Inside a motor's terminal box, three phases at 400 V and 50 A meet the supply cables on studs. The board holds these studs and keeps them apart. Datum: the top of its two support bosses, midway between them.

- Supports: M5 threads at x = ±59; earthed metal lies below.
- Studs: M6 x 25 brass hexagon bolts, heads 10 mm across flats and 4 mm high, at x = -32, 0 and 32, pointing up.
- An electrician tightens the nuts from above with one spanner; the studs may not turn.
- Cable lugs are 12 mm wide, with a bare barrel 7.5 mm thick that ends 24 mm from the stud's axis, and may swing as they are tightened.
- The lid is 74 mm above the datum.
- The board must not feed a fire, and must stay firm when warm.
- 2,000 a year.

PBT with 30% glass and a V0 rating insulates, resists flame and stays stiff when warm. It is injection moulded, since the sockets and barriers would be slow to cut.

The board is a tray, 136 x 36 x 10 mm, open below, with 2.5 mm walls. Under its top, hexagonal collars hold the bolt heads with 0.1 mm of play a side, so one spanner is enough. The heads end 3.5 mm above the datum and can't touch the metal below.

Four barriers stand on top, one at each side of every stud. They leave 29.5 mm for a 12 mm lug, so it can swing, but as drawn they are too short to keep the phases apart: they end 17 mm from the studs' line, and two neighbouring lugs that each turn about 33° toward the other touch beyond them. Before the board is made, the tray must be widened from 36 to 46 mm and the barriers lengthened from 34 to 44 mm; they then reach 22 mm, and stop a lug's end at 19 mm. They rise 24 mm, 1.5 mm above the stud tips.

Two tapered sleeves carry the M5 screws' force straight to the supports, so the thin top isn't bent. All walls have draft and leave a plain two-part mould.

The model, in build123d:

```python
"""Terminal board."""

from build123d import *

CLEARANCE = {3: 3.4, 4: 4.5, 5: 5.5, 6: 6.6, 8: 9.0, 12: 13.5}
TERMINALS = (136, 36, 10)
TERMINAL_WALL = 2.5
TERMINAL_FIX_X = 59
STUD_PITCH = 32
BARRIER_H = 24
NUT = {3: (5.5, 2.4), 6: (10, 5.2), 8: (13, 6.8)}  # ISO 4032
UP = (Align.CENTER, Align.CENTER, Align.MIN)


def slab(width, length, radius, z, x=0):
    """A rounded rectangle at the height z."""
    with BuildSketch(Plane((x, 0, z))) as sketch:
        RectangleRounded(width, length, radius)
    return sketch.sketch


def terminal_board_room():
    width, length, height = TERMINALS
    with BuildPart() as room:
        extrude(slab(width - 2 * TERMINAL_WALL, length - 2 * TERMINAL_WALL, 2, 0), amount=height - TERMINAL_WALL, taper=1)
    return room.part


width, length, height = TERMINALS
with BuildPart() as board:
    extrude(slab(width, length, 2 + TERMINAL_WALL, 0), amount=height, taper=1)
    add(terminal_board_room(), mode=Mode.SUBTRACT)
    with BuildSketch(Plane.XY.offset(height)):  # barriers between the phases
        with GridLocations(STUD_PITCH, 1, 4, 1):
            SlotOverall(length - 2, TERMINAL_WALL, rotation=90)
    extrude(amount=BARRIER_H, taper=1)
    with BuildSketch(Plane.XY.offset(height - TERMINAL_WALL)):  # collars that keep the studs from turning
        with GridLocations(STUD_PITCH, 1, 3, 1):
            RegularPolygon(NUT[6][0] / 2 + 2.1, 6, major_radius=False)
    extrude(amount=-5, taper=1)
    with BuildSketch(Plane.XY.offset(height - TERMINAL_WALL)):
        with GridLocations(STUD_PITCH, 1, 3, 1):
            RegularPolygon(NUT[6][0] / 2 + 0.1, 6, major_radius=False)
    extrude(amount=-5, taper=-1, mode=Mode.SUBTRACT)
    with GridLocations(STUD_PITCH, 1, 3, 1):
        Hole(6.2 / 2)
    with GridLocations(2 * TERMINAL_FIX_X, 1, 2, 1):
        Cone(4.7, 4.9, height - 1, align=UP)
        Cone(CLEARANCE[5] / 2, CLEARANCE[5] / 2 + 0.15, height, align=UP, mode=Mode.SUBTRACT)

result = board.part
```
